- Passes a servo's torque to a rotor that runs in its own bearing, a 6810 (50 × 65 × 7 mm). The bearing alone locates the rotor: a servo that sits slightly out of line must not push it sideways or along its axis. The bearing also takes the side force that comes with the torque.
- Datum: centre of the servo horn's face; angles from the rotor's slot.
- Horn: 20 mm across, four M3 threads on a 14 mm circle at 45°. Its centre screw stands up 2 mm, 5.5 mm across.
- Rotor: a radial slot 9.2 mm wide, its round end 23.3 mm from the axis. It starts level with the horn's face and is open upward. The bore round the horn has a radius of 15.7 mm.
- Cables pass at 62, 90 and 118°, between radius 11.7 and 14.5 mm.
- Torque: 1.5 N m stalled, both ways.
- Make 15 a year. Used indoors.

A single dog that fills the slot sideways only will turn the rotor and leave its place to the bearing. Its tip is round, 9 mm across, at 18 mm radius. It has 0.2 mm of play across the slot, or 0.6°, and 0.8 mm to the slot's end, and it slides freely along the axis.

The hub is 21 mm across. That covers the horn and stays 1.2 mm clear of the cables. A 6 mm hole passes the centre screw.

At stall the tip carries 1.5 / 0.018 = 83 N. Where the 8 mm arm leaves the hub, the lever is 7.5 mm and the section 5 × 8²/6 = 53 mm³, so the stress is 12 MPa. Solid PETG carries that if its layers run along the arm, so it is printed flat, 5 mm thick. The corners at the hub have 3 mm fillets, and the lower edge a 0.4 mm chamfer.

One tip can't pass torque alone. At stall the same 83 N pushes the rotor sideways into its bearing, and the servo's shaft the other way. A 6810 is rated for some 6 kN, so the bearing carries it easily. The shaft has to take what a rod on an 18 mm servo arm would put on it.

CAD program (CadQuery, mm):

```python
"""Drive dog. Screwed to the servo's horn. Its tip turns the rotor and slides along and up in its slot, so the bearing alone locates the rotor"""

import math
import cadquery as cq

M3_CLEAR = 3.4
HORN_PCD = 14
DOG_HUB_D = 21
DOG_T = 5
DOG_R = 18
DOG_D = 9
DOG_NECK = 8


def polar(r, angle, z=0):
    return (r * math.cos(math.radians(angle)), r * math.sin(math.radians(angle)), z)


HORN_SCREWS = [polar(HORN_PCD / 2, 45 + 90 * k)[:2] for k in range(4)]

# where the neck runs into the round tip
tip_x = DOG_R - math.sqrt((DOG_D / 2) ** 2 - (DOG_NECK / 2) ** 2)

arm = (
    cq.Workplane("XY")
    .moveTo(0, -DOG_NECK / 2)
    .lineTo(tip_x, -DOG_NECK / 2)
    .threePointArc((DOG_R + DOG_D / 2, 0), (tip_x, DOG_NECK / 2))
    .lineTo(0, DOG_NECK / 2)
    .close()
    .extrude(DOG_T)
)

dog = (
    cq.Workplane("XY")
    .circle(DOG_HUB_D / 2)
    .extrude(DOG_T)
    .union(arm)
    .edges("|Z")
    .edges(cq.selectors.BoxSelector((0, -DOG_NECK, -1), (DOG_HUB_D / 2, DOG_NECK, DOG_T + 1)))
    .fillet(3)
    .faces("<Z")
    .edges()
    .chamfer(0.4)
    .faces(">Z")
    .workplane(origin=(0, 0, 0))
    .hole(2 * 3)
    .pushPoints(HORN_SCREWS)
    .hole(M3_CLEAR)
)

result = dog
```
